Central housing of a waterproof servo; it holds motor, boards and the lower ends of the gear shafts. Heights run from the bottom cover's underside, x from its middle toward the output.
- Body 40 x 20. Top case meets it at 25, bottom cover at 2.6 in the corners and 1.1 along the edges. A 0.7 sealing cord at each joint; M2 screws pass through on 36 x 16.
- Motor 17 x 19 at x = -9.55, face at 21.7, M1.6 screws at y = ±6, pinion up to 25.3.
- 4 mm bushes with 0.2 flanges: x = -1, thrust face 23.8; x = -10.2, thrust face 29.8.
- First wheel: x = -1, 14.95 across, from 23.8 to 24.7. Second wheel: x = -10.2, from 25 up, bored 7.
- Bearing 13 x 3.5: x = 10, from 20.1 to 23.6. Under it a magnet holder on the output shaft, 5.4 across, reaches down to 17.3.
- Boards: M2 screws at x = 12.7, y = ±5.6, top face 15.4.
- Three 1.4 wires leave the output end at 5.7, sealed by a rubber grommet with a neck of 7.2 x 3.8.
- Stall loads: bearing 540 N, bushes 370 and 90 N.
- IP67; 2,000 a year.

The motor fixes the walls: a 17.1 mm pocket in a 20 mm body leaves 1.45 mm. I mill the piece from 6061-T6 bar and anodise it. The bush and bearing seats are cut from above in one holding, which keeps their centres true.

The deck over the motor is 1.9 mm thick. The rear bush lies only 0.65 mm from the motor's axis, so it stands on a 6.4 mm tower with the motor pinion in a pocket inside. The first wheel would hit that tower, so an undercut 1.3 mm high lets it run beneath the head.

For the upper joint, a lip 0.8 mm thick and 1.5 mm high carries the cord. At the lower one a 0.6 mm skirt hangs outside the cord. Both joints run inboard of the screws, so the 2.2 mm screw holes stay outside the sealed room. Two ledges in the bay's corners take the board screws. The wires leave through a rounded slot of 6.8 x 3.4 mm.

The part in CadQuery (millimetres):

```python
"""Middle case. Origin on the case's datum, the middle of the cover's underside."""

import math
import cadquery as cq


class Gear:
    def __init__(self, module, teeth, angle, shift, tip_d):
        self.module, self.teeth, self.angle, self.shift, self.tip_d = module, teeth, angle, shift, tip_d


CASE_L = 40
CASE_W = 20
CASE_R = 2  # upright corners
SEAM_Z = 25  # top case on middle case
COVER_T = 1.1  # the bottom cover's edge
CORNER_Z, CORNER_L = 2.6, 5  # the cover's corner blocks
SCREW_X, SCREW_Y = 18, 8
SCREW_D = 2
SCREW_CLEAR = 2.2
OUTPUT_X = 10
LEAD_IN = 0.2  # chamfer on seats and spigots
OCTAGON_CUT, OCTAGON_R = 5.4, 4.2
GEAR_WALL, BAY_WALL = 1.3, 1.45
LIP_T, LIP_H = 0.8, 1.5
SKIRT, NOTCH_R = 0.6, 0.6  # the wall outside the lower ring, and its ends
SKIRT_GAP = 0.05
MOTOR_PINION = Gear(0.3, 8, 20, 0.5, 3.2)
WHEEL_1 = Gear(0.3, 49, 20, -0.5, 14.95)
PINION_2 = Gear(0.4, 9, 25, 0.5, 4.65)
WHEEL_3 = Gear(0.4, 37, 25, -0.5, 15.2)
PINION_3 = Gear(0.5, 11, 25, 0.6, 6.9)
OUTPUT_GEAR = Gear(0.5, 33, 25, -0.6, 16.9)
CENTRE_X = OUTPUT_X - OUTPUT_GEAR.module * (OUTPUT_GEAR.teeth + PINION_3.teeth) / 2
REAR_X = CENTRE_X - WHEEL_3.module * (WHEEL_3.teeth + PINION_2.teeth) / 2
MOTOR_X = CENTRE_X - WHEEL_1.module * (WHEEL_1.teeth + MOTOR_PINION.teeth) / 2
GEAR_GAP, END_PLAY = 0.2, 0.1  # beside and above each wheel; along each shaft
BUSH_D = 4
BUSH_RUN_OUT = 0.5
DECK_BUSH_L = 1.8
BUSH_FLANGE_T = 0.2
WHEEL_1_T, WHEEL_2_T, WHEEL_3_T, OUTPUT_GEAR_T = 0.9, 1.4, 2.7, 4.8
HAT_T = 1.7
TOWER_D = 6.4
CEILING_Z, DECK_T = 34.8, 1.9
TRAIN_TOP_Z = CEILING_Z - BUSH_FLANGE_T - END_PLAY
WHEEL_3_Z = TRAIN_TOP_Z - WHEEL_3_T
OUTPUT_GEAR_Z = WHEEL_3_Z - GEAR_GAP - END_PLAY - OUTPUT_GEAR_T
WHEEL_2_Z = OUTPUT_GEAR_Z - GEAR_GAP - END_PLAY - WHEEL_2_T
WHEEL_1_Z = WHEEL_2_Z - GEAR_GAP - END_PLAY - WHEEL_1_T
DECK_Z = WHEEL_1_Z - BUSH_FLANGE_T
PINION_2_Z = WHEEL_3_Z - GEAR_GAP - END_PLAY - HAT_T
TOWER_Z = PINION_2_Z - BUSH_FLANGE_T
UNDERCUT_D, UNDERCUT_H = WHEEL_1.tip_d + 2 * GEAR_GAP, BUSH_FLANGE_T + WHEEL_1_T + GEAR_GAP  # wheel 1 runs under the tower's head
BEARING_D, BEARING_W = 13, 3.5  # ISO 618/6, the 686 without shields, C0 440 N; at stall the teeth put 365 N on each of the output shaft's two bearings, a link in the horn's outer hole up to 172 N more on this one and 455 N more on the upper one, in the top case
BEARING_SEAT_D = BEARING_D - 0.005  # K6
RELIEF_D, RELIEF_H = 10.5, 0.2  # each seat's shoulder touches the outer ring only
BEARING_FLOOR = 1
LOWER_BEARING_Z = DECK_Z - BEARING_W
BOSS_BORE = 6.2
MOTOR_Z = DECK_Z - DECK_T
MOTOR_NOSE_D = 4
MOTOR_SCREW_Y = 6
MOTOR_SCREW_CLEAR = 1.8
MOTOR_HEAD_SEAT_D, MOTOR_HEAD_SUNK = 3.4, 0.2  # clear of wheel 2
MOTOR_POCKET_D = 17.1
PINION_POCKET_Z = 25.6
BAY_X, BAY_R, WAIST_W = 0, 2.5, 11
BAY_TOP_Z = LOWER_BEARING_Z - BEARING_FLOOR
BOARD_T = 1
POWER_BOARD_Z = 6.4  # lead and phase wires are soldered to its underside, with the cover off
SPACER_L = 7
BOARD_SCREW_X = 12.7
BOARD_SCREW_Y = 5.6
LEDGE_R, LEDGE_HOLE_L = 2, 4.2
CONTROL_BOARD_Z = POWER_BOARD_Z + BOARD_T + SPACER_L
LEDGE_Z = CONTROL_BOARD_Z + BOARD_T
WIRE_D = 1.4
LEAD_Z = POWER_BOARD_Z - WIRE_D / 2
SLOT_W, SLOT_H, SLOT_R = 6.8, 3.4, 1.4  # in the end wall
QUADRANTS = ((1, 1), (-1, 1), (-1, -1), (1, -1))
CASE_SCREWS = [(sx * SCREW_X, sy * SCREW_Y) for sx, sy in QUADRANTS]
MOTOR_SCREWS = [(MOTOR_X, side * MOTOR_SCREW_Y) for side in (1, -1)]
BOARD_SCREWS = [(BOARD_SCREW_X, side * BOARD_SCREW_Y) for side in (1, -1)]


def level(z):
    return cq.Workplane("XY", origin=(0, 0, z))


def octagon(inset, bottom, top):
    """The line that walls, lips and seam rings follow, `inset` inside the case's sides."""
    return (
        level(bottom)
        .box(CASE_L - 2 * inset, CASE_W - 2 * inset, top - bottom, centered=(True, True, False))
        .edges("|Z").chamfer(OCTAGON_CUT - inset * (2 - math.sqrt(2)))
        .edges("|Z").fillet(OCTAGON_R - inset)
    )


def skirt():
    """The four strips of the middle case's wall that reach down between the cover's corner blocks."""
    bottom = COVER_T + SKIRT_GAP
    return (
        level(bottom)
        .rarray(1, CASE_W + 2 * SKIRT, 1, 2)
        .rect(CASE_L - 2 * CORNER_L - 2 * SKIRT_GAP, 4 * SKIRT)
        .extrude(CORNER_Z - bottom)
        .rarray(CASE_L + 2 * SKIRT, 1, 2, 1)
        .rect(4 * SKIRT, CASE_W - 2 * CORNER_L - 2 * SKIRT_GAP)
        .extrude(CORNER_Z - bottom)
        .edges("|Z").fillet(NOTCH_R)
        .faces("<Z").edges().chamfer(LEAD_IN)
        .intersect(cq.Workplane("XY").box(CASE_L, CASE_W, 2 * CORNER_Z))
    )


def room(start, end, width, top):
    """A square-cornered room from x = start to x = end, open below."""
    return cq.Workplane("XY", origin=(start, 0, CORNER_Z)).box(
        end - start, width, top - CORNER_Z, centered=(False, True, False)
    )


def bay():
    """The room for the boards, beside the motor."""
    return (
        octagon(BAY_WALL, CORNER_Z, LEDGE_Z)
        .intersect(room(BAY_X, CASE_L / 2, CASE_W, LEDGE_Z))
        .edges("|Z and <X").fillet(BAY_R)
    )


def bay_between_ledges():
    """Near the deck two ledges stand in the bay's corners."""
    ledge_x, ledge_y = BOARD_SCREW_X - LEDGE_R, BOARD_SCREW_Y - LEDGE_R
    return (
        room(BAY_X, ledge_x, CASE_W - 2 * BAY_WALL, BAY_TOP_Z)
        .union(room(BAY_X, CASE_L / 2 - BAY_WALL, 2 * ledge_y, BAY_TOP_Z))
        .edges("|Z exc (>Y or <Y or >X)").fillet(LEDGE_R)
        .edges("|Z and (>Y or <Y or >X)").fillet(BAY_R)
    )


def is_rim(edge):
    """Whether the edge is the mouth of a bush's or bearing's seat."""
    return any(
        abs(2 * edge.radius() - diameter) < 0.001 and (edge.Center() - cq.Vector(x, 0, z)).Length < 0.001
        for x, diameter, z in (
            (CENTRE_X, BUSH_D, DECK_Z),
            (REAR_X, BUSH_D, TOWER_Z),
            (OUTPUT_X, BEARING_SEAT_D, DECK_Z),
        )
    )


middle = (
    level(CORNER_Z)
    .box(CASE_L, CASE_W, SEAM_Z - CORNER_Z, centered=(True, True, False))
    .edges("|Z").fillet(CASE_R)
    .union(skirt())
)

# lip, sunk deck and tower
lip = octagon(GEAR_WALL, SEAM_Z, SEAM_Z + LIP_H).faces(">Z").edges().chamfer(LEAD_IN)
middle = (
    middle.union(lip)
    .cut(octagon(GEAR_WALL + LIP_T, DECK_Z, SEAM_Z + LIP_H))
    .copyWorkplane(level(DECK_Z))
    .moveTo(REAR_X, 0).circle(TOWER_D / 2).extrude(TOWER_Z - DECK_Z)
    .moveTo(CENTRE_X, 0).circle(UNDERCUT_D / 2).cutBlind(UNDERCUT_H)
)

# motor pocket, bay and seats
middle = (
    middle.cut(bay())
    .cut(bay_between_ledges())
    .cut(room(MOTOR_X, BAY_X + BAY_R, WAIST_W, BAY_TOP_Z))
    .copyWorkplane(level(CORNER_Z))
    .moveTo(MOTOR_X, 0).circle(MOTOR_POCKET_D / 2).cutBlind(MOTOR_Z - CORNER_Z)
    .copyWorkplane(level(MOTOR_Z))
    .moveTo(MOTOR_X, 0).circle(MOTOR_NOSE_D / 2).cutBlind(PINION_POCKET_Z - MOTOR_Z)
    .copyWorkplane(level(TOWER_Z))
    .moveTo(REAR_X, 0).hole(BUSH_D, DECK_BUSH_L + BUSH_RUN_OUT)
    .copyWorkplane(level(DECK_Z))
    .moveTo(CENTRE_X, 0).hole(BUSH_D, DECK_BUSH_L + BUSH_RUN_OUT)
    .moveTo(OUTPUT_X, 0).hole(BEARING_SEAT_D, BEARING_W)
    .moveTo(OUTPUT_X, 0).hole(RELIEF_D, BEARING_W + RELIEF_H)
    .moveTo(OUTPUT_X, 0).hole(BOSS_BORE, 2 * BEARING_W)
    .pushPoints(MOTOR_SCREWS)
    .cboreHole(MOTOR_SCREW_CLEAR, MOTOR_HEAD_SEAT_D, MOTOR_HEAD_SUNK, DECK_T)
    .copyWorkplane(level(LEDGE_Z))
    .pushPoints(BOARD_SCREWS).circle(SCREW_D / 2).cutBlind(LEDGE_HOLE_L)
    .copyWorkplane(level(SEAM_Z))
    .pushPoints(CASE_SCREWS).hole(SCREW_CLEAR)
)

# the grommet's slot in the end wall
slot = (
    cq.Workplane("XY", origin=(CASE_L / 2, 0, LEAD_Z))
    .box(4 * BAY_WALL, SLOT_W, SLOT_H)
    .edges("|X").fillet(SLOT_R)
)
middle = middle.cut(slot).edges("%CIRCLE").filter(is_rim).chamfer(LEAD_IN)

result = middle
```
